The top of a machine's bridge needs a closure on which two 30 mm wide cable chains lie and roll. Coordinates are from the bridge's middle, x along it. It rests on the tops of two uprights, from x 376 to 409 at each end, with M4 threads at (±392, ±20), and on the top edges of two 10 mm thick beams centred on y ±59, all in one plane. The chains run above those beams, and their fixed ends are screwed through the closure into M3 threads at (268, -59), (280, -59), (-268, 59) and (-280, 59). Carriages travel past at y ±80. Hands reach over it during service; 60 a year.

Beams and uprights support this panel along its whole length, so it needs no folds: flat 2 mm aluminium sheet is enough for the chains and a leaning hand.

The width follows from the chains and the carriages. A 30 mm chain on a line at 59 mm reaches out to 74, and the carriages start at 80. An edge at 76 carries the whole chain and keeps 4 mm to the carriages. The length of 816 mm covers the uprights almost to their outer faces.

Four 4.5 mm holes take the screws into the uprights. Four 3.4 mm holes let the chains' own screws pass through into the beams, so the sheet does not carry the chains' pull.

It is laser-cut. The edges of both faces are broken with a chamfer mill, as the panel is too long to tumble, and it is then powder coated.

The part in CadQuery (millimetres):

```python
"""Roof."""

import cadquery as cq


def about(half, middle=0):
    """A span: from, to."""
    return middle - half, middle + half


def grid(us, vs):
    return [(u, v) for u in us for v in vs]


CLEAR = {2.5: 2.9, 3: 3.4, 4: 4.5, 5: 5.5, 6: 6.6, 8: 9}
PANEL = 2  # flat aluminium panels
BED_T = 10
BEAM_SEAT = 64
BEAM_MID = about(BEAM_SEAT - BED_T / 2)
ROOF_HALF, ROOF_SCREWS = (408, 76), grid((-392, 392), (-20, 20))
CHAIN_SCREWS = (268, 280)  # along the beam

roof = (
    cq.Workplane("XY")
    .box(2 * ROOF_HALF[0], 2 * ROOF_HALF[1], PANEL, centered=(True, True, False))
    .edges("|Z")
    .fillet(2)
)
roof = (
    roof.faces(">Z")
    .workplane(origin=(0, 0, PANEL))
    .pushPoints(ROOF_SCREWS)
    .hole(CLEAR[4])
)
roof = (
    roof.faces(">Z")
    .workplane(origin=(0, 0, PANEL))
    .pushPoints([(side * u, side * BEAM_MID[0]) for side, u in grid((-1, 1), CHAIN_SCREWS)])
    .hole(CLEAR[3])
)

result = roof
```
